Every breaker of this outdoor series carries its type, ratings and serial number on the front of its box, where staff read them before working on it. This part is the plate that bears them.

- It lies flat on a steel bracket, 131.5 mm wide over its bends and 84 mm high, and must not stand out beyond it.
- Four M3 screws hold it, on a rectangle of 114 x 72 mm about the bracket's centre; their heads are 5.6 mm across.
- It carries no load but its own weight.
- The ring of the hand charging lever, at rest, stands 33 mm in front of the plate's upper left corner. Seen from straight ahead, it reaches 36 mm in from the plate's left edge and 27 mm down from its top.
- It stays outdoors in sun, rain and frost for the life of the breaker.
- 600 plates a year, each with its own serial number.

The bracket backs the plate over nearly its whole area, so the plate needs no stiffness of its own and 1 mm is enough. It is 5052 aluminium, which doesn't rust where the paint gets scratched. At 130 x 82 x 1 mm it weighs about 28 g.

That outline stays 0.75 mm inside the bracket at each side and 1 mm at top and bottom. The corners are rounded to 1.5 mm.

The four holes are 3.4 mm, for M3 with some play. They leave 3.3 mm of metal to the long edges and 6.3 mm to the short ones. Between the upper and lower screw heads, 66 mm of height remains free for text, the lower 47 mm of it over the full width. Above that, the text starts 37 mm from the left edge, clear of the charging lever's ring.

The blank is laser cut, as 600 a year don't pay for a blanking tool, then tumbled to take off the burrs and painted.

A blank plate would miss what it is for. So, after painting, type, ratings and serial number are laser engraved through the paint and 0.1 mm into the aluminium. Cut into the metal, they outlast sun and rain. The characters are plain strokes 0.5 mm wide, which the laser follows. Capitals and figures are 6.5 mm high, and the smallest letter, the z of Hz, 3.5 mm. The serial number 0001 in the program is only the first; it is set anew for each plate.

The part in OpenSCAD (millimetres):

```openscad
// Nameplate.

$fn = 96;

clear_3 = 3.4;
nameplate = [130, 82];
plate_t = 1;
plate_margin = 8;

size = nameplate;
radius = 1.5;
hole = clear_3;
eps = 0.01;

// The engraving; its upper lines start clear of the charging lever's ring
type = ["VACUUM CIRCUIT BREAKER", "WITH DISCONNECTOR"];
ratings = ["24 kV  50 Hz  630 A", "BREAKING CURRENT 20 kA", "IMPULSE WITHSTAND 125 kV"];
serial = "SERIAL NO 0001";  // set anew for each plate
stroke_w = 0.5;
type_at = [37 + stroke_w / 2 - nameplate[0] / 2, 26];
ratings_at = [plate_margin - nameplate[0] / 2, 6];
line_pitch = 10;
engraving = 0.1;

// Each character's strokes, through points numbered from the lower left, in rows of three
grid = [1.3, 1.5];
glyphs = [
    ["0", [[0, 2, 14, 12, 0]]],
    ["1", [[9, 13, 1], [0, 2]]],
    ["2", [[9, 13, 11, 0, 2]]],
    ["3", [[12, 14, 7, 5, 1, 0]]],
    ["4", [[1, 13, 3, 5]]],
    ["5", [[14, 12, 6, 7, 5, 1, 0]]],
    ["6", [[14, 13, 9, 3, 1, 5, 7, 6]]],
    ["7", [[12, 14, 1]]],
    ["8", [[7, 11, 13, 9, 7, 5, 1, 3, 7]]],
    ["9", [[0, 1, 5, 11, 13, 9, 7, 8]]],
    ["A", [[0, 9, 13, 11, 2], [6, 8]]],
    ["B", [[0, 12, 13, 11, 7, 5, 1, 0], [6, 7]]],
    ["C", [[11, 13, 9, 3, 1, 5]]],
    ["D", [[0, 1, 5, 11, 13, 12, 0]]],
    ["E", [[14, 12, 0, 2], [6, 7]]],
    ["G", [[11, 13, 9, 3, 1, 5, 8, 7]]],
    ["H", [[0, 12], [2, 14], [6, 8]]],
    ["I", [[1, 13]]],
    ["K", [[0, 12], [14, 6, 2]]],
    ["L", [[12, 0, 2]]],
    ["M", [[0, 12, 7, 14, 2]]],
    ["N", [[0, 12, 2, 14]]],
    ["O", [[1, 3, 9, 13, 11, 5, 1]]],
    ["P", [[0, 12, 13, 11, 7, 6]]],
    ["R", [[0, 12, 13, 11, 7, 6], [7, 2]]],
    ["S", [[11, 13, 9, 5, 1, 3]]],
    ["T", [[12, 14], [1, 13]]],
    ["U", [[12, 3, 1, 5, 14]]],
    ["V", [[12, 1, 14]]],
    ["W", [[12, 0, 7, 2, 14]]],
    ["k", [[0, 12], [8, 3, 2]]],
    ["z", [[6, 8, 0, 2]]],
];

function corners(width, height) =
    [for (u = [-1, 1], v = [-1, 1]) [u * width / 2, v * height / 2]];

function plate_screws(size) =
    corners(size[0] - 2 * plate_margin, size[1] - plate_margin - 2);

holes = plate_screws(nameplate);

module circles(d, places) {
    for (p = places)
        translate(p)
            circle(d = d);
}

module oblong(width, height, radius) {
    offset(r = radius)
        square([width - 2 * radius, height - 2 * radius], center = true);
}

// A glyph's point n, in the line's character i
function spot(n, i) = [(3 * i + n % 3) * grid[0], floor(n / 3) * grid[1]];

module character(glyph, i) {
    for (stroke = glyph[1])
        for (k = [1 : len(stroke) - 1])
            hull()
                circles(stroke_w, [spot(stroke[k - 1], i), spot(stroke[k], i)], $fn = 8);
}

module lines(rows, start) {
    for (k = [0 : len(rows) - 1])
        translate([start[0], start[1] - k * line_pitch])
            for (i = [0 : len(rows[k]) - 1])
                for (glyph = glyphs)
                    if (glyph[0] == rows[k][i])
                        character(glyph, i);
}

difference() {
    linear_extrude(height = plate_t)
        oblong(size[0], size[1], radius);
    translate([0, 0, -eps])
        linear_extrude(height = plate_t + 2 * eps)
            circles(hole, holes);
    // Laser engraved after painting
    translate([0, 0, plate_t - engraving])
        linear_extrude(height = engraving + eps) {
            lines(type, type_at);
            lines(concat(ratings, [serial]), ratings_at);
        }
}
```
